Everything that a table-top robot needs from outside enters through one removable panel at the back of its base. The base's rear face is 99 mm wide at the top and 103 at the foot, and reaches from 2 to 104 above the bench. Its opening is 88 x 88, from 10 to 98, with corners of radius 14; in the metal outside these corners are M3 threads, 43 to each side of the middle at heights 9.5 and 96.5.

The panel carries, where you find room:

- a main connector: Ø24 body, 30 mm square flange, four M3 on a 23 mm square
- an M12 x 1 socket and four M5 air fittings, each with 4 mm of thread; fittings at least 10 apart
- an M4 earth stud
- inside, a 46 x 50 circuit board on four standoffs, 38 x 42 apart, and a battery clip (one M3) with a cell of Ø15 x 51

The cell is changed with the panel drawn out on its cables. Dry factory; 600 a year.

With everything mounted on one flat plate, board, cell and connectors come out together. I laser-cut it from DC01 steel, 98 x 100 mm, so that it stays within the base's face all round.

The thickness is 3 mm because the fittings screw straight into it: the M12 x 1 socket gets three turns of thread and the M5 fittings almost four, so no nuts are needed behind. These threads and the M3 ones are drilled and tapped after cutting.

Seen from the rear, the board lies behind the upper left and the cell just below it. The main connector takes the upper right, with 7 mm between its body and the board, and the M12 socket and earth stud sit under it. The air fittings run along the bottom, more than 11 mm apart, where their tubes pass below the cell. The panel is painted, with threads and earth point masked so that the earth stud has bare metal.

The part in OpenSCAD (millimetres):

```openscad
/* Connector panel. The back of the connector box.

Drawn lying flat: x runs to the right of the base's middle as seen from the rear, y is the height above the bench, and z = 0 is the inner face. */

$fn = 96;

CLEAR_3 = 3.4;
PAD_HEIGHT = 2;
BOX_WIDTH = 100;
BOX_TOP = 104;
PANEL = 3;  // thickness; the places that follow are x and y
PANEL_SCREWS = [for (y = [-43, 43], z = [9.5, 96.5]) [y, z]];
MAIN_AT = [24, 74];
MAIN_SCREWS = 23;
USER_AT = [30, 40];
EARTH_AT = [16, 46];
CELL_AT = [-16, 31];
AIR_AT = [[6, 14], [16, 20], [-16, 20], [-6, 14]];
BOARD_AT = [-18, 66];
BOARD_HOLES = [38, 42];

function corners(width, height, centre = [0, 0]) =
    [for (p = [[1, 1], [-1, 1], [-1, -1], [1, -1]]) centre + [p.x * width / 2, p.y * height / 2]];

module rounded(width, height, radius, centre = [0, 0]) {
    translate(centre)
        offset(r = radius)
            square([width - 2 * radius, height - 2 * radius], center = true);
}

module holes(d, at) {
    for (p = at)
        translate(p)
            circle(d = d);
}

module panel_blank() {
    difference() {
        rounded(BOX_WIDTH - 2, BOX_TOP - PAD_HEIGHT - 2, 3, [0, (BOX_TOP + PAD_HEIGHT) / 2]);
        holes(CLEAR_3, PANEL_SCREWS);
        holes(4, [EARTH_AT]);
        holes(24.4, [MAIN_AT]);
        holes(4.2, corners(BOARD_HOLES.x, BOARD_HOLES.y, BOARD_AT));
    }
}

module panel_holes() {
    holes(3, corners(MAIN_SCREWS, MAIN_SCREWS, MAIN_AT));  // main
    holes(3, [CELL_AT]);  // clip
    holes(5, AIR_AT);  // air
    holes(12, [USER_AT]);  // user
}

linear_extrude(PANEL)
    difference() {
        panel_blank();
        panel_holes();
    }
```
